A small aluminium box on a robot's column holds the board that reads the motors' angles, and it needs a lid. The box is 150 mm square outside, with corners of 8 mm radius and walls 10 mm thick. It has M4 threads near its four corners, 67 mm from the centre each way, for screws 12 mm long. Fine sawdust must stay out for years, though the lid comes off now and then for service. The joint is bedded in liquid sealant. Someone may lean on it with a hand, say 100 N. Nothing above it limits its height. Make 150 a year.

A flat plate is enough: the box has a broad 10 mm rim for the sealant, so the lid needs no lip or groove. Without them it can be laser-cut in one step and powder coated.

I make it of 6061-T6 like the box, so both grow alike with heat and don't shear the sealant. At 3 mm thick, a 100 N push in the middle of the 130 mm opening bends it by about 0.1 mm. The 12 mm screws keep 9 mm of thread in the box.

The outline follows the box, 150 mm square with 8 mm corners, so no edge stands out to catch a sleeve or a cable. Four 4.5 mm holes sit 67 mm out each way, 8 mm from the edges. The lid is the same all round and fits in any position.

CAD program (CadQuery, mm):

```python
"""Resolver lid."""

import cadquery as cq

CLEARANCE = {3: 3.4, 4: 4.5, 5: 5.5, 6: 6.6, 8: 9, 10: 11, 12: 13.5, 16: 17.5, 20: 22, 24: 26}

RDC_W = 150
RDC_LID_SCREWS = [(x, y) for x in (-67, 67) for y in (-67, 67)]
thickness = 3

result = (
    cq.Workplane("XY")
    .box(RDC_W, RDC_W, thickness, centered=(True, True, False))
    .edges("|Z")
    .fillet(8)
    .faces(">Z")
    .workplane(origin=(0, 0, thickness))
    .pushPoints(RDC_LID_SCREWS)
    .hole(CLEARANCE[4])
)
```
